A robot's elbow housing has two equal service openings, one at the rear for the harness and one at the side for a drive belt, and each needs a removable cover that keeps out dust and splashes. Measured from the opening's centre, the hole reaches 30 mm one way and 27 mm the other, with four M4 threads at (±36, ±33) mm; the machined seat at the side is 84 mm wide in the second direction and sunk 3 mm into the casting, and a 0.5 mm rubber gasket lies under the cover. It carries no load beyond its screws, lies wholly or partly under a soft pad, and 300 a year are needed.

One flat plate can serve both openings, as holes and threads are the same. It is laser cut from 2 mm aluminium 5052-H32, deburred and powder coated. Sheet needs no tool, and this alloy resists coolant where the coat is scratched.

The plate is 86 x 82 mm, with corners of 8 mm radius. The 82 mm side drops into the 84 mm seat with 1 mm to spare at each edge. All round the opening it overlaps by 13 or 14 mm, which leaves room for the gasket on both sides of the screws.

With the gasket it stands 2.5 mm high, so at the side the plate lies below the casting's surface and only the screw heads rise above it. The four holes are 4.5 mm, plain, for button-head screws, which keep the lid low under the pad.

CAD program (build123d, mm):

```python
"""Elbow lid."""

from collections import namedtuple
from build123d import *

ELBOW_REAR = 78
CLEAR = {3: 3.4, 4: 4.5, 5: 5.5, 6: 6.6, 8: 9, 10: 11}
CUT = Mode.SUBTRACT


def across(x, y=0, z=0, out=1):
    """A work plane across x that looks toward out; its x points down."""
    return Plane((x, y, z), x_dir=(0, 0, -1), z_dir=(out, 0, 0))


def rounded(corners, grow=0):
    """An outline through corners (x, y) or (x, y, radius), grown all round."""
    with BuildSketch() as outline:
        with BuildLine():
            Polyline(*[c[:2] for c in corners], close=True)
        make_face()
        for x, y, radius in (c for c in corners if len(c) > 2):
            fillet(outline.vertices().sort_by_distance((x, y, 0))[0], radius)
        if grow:
            offset(amount=grow, kind=Kind.INTERSECTION)
    return outline.sketch


def grid(x, y):
    return [(x, y), (-x, y), (-x, -y), (x, -y)]


Holes = namedtuple("Holes", "at points d depth kind through seat", defaults=("plain", True, None))


def taps(at, points, d, depth, through=False, seat=None):
    return Holes(at, points, d, depth, "tap", through, seat)


LID_TAPS = taps(across(ELBOW_REAR, 0, -20), grid(36, 33), 4, 9.5)
LID_OUTLINE = [(x, y, 8) for x, y in grid(43, 41)]
LID = 2
outline = rounded(LID_OUTLINE)
thickness = LID
holes = LID_TAPS
opening = None

with BuildPart() as part:
    with BuildSketch():
        add(outline)
        if opening:
            add(opening, mode=CUT)
            with Locations(*holes.points):
                Circle(1.8 * holes.d - 1)
        with Locations(*holes.points):
            Circle(CLEAR[holes.d] / 2, mode=CUT)
    extrude(amount=thickness)

result = part.part
```
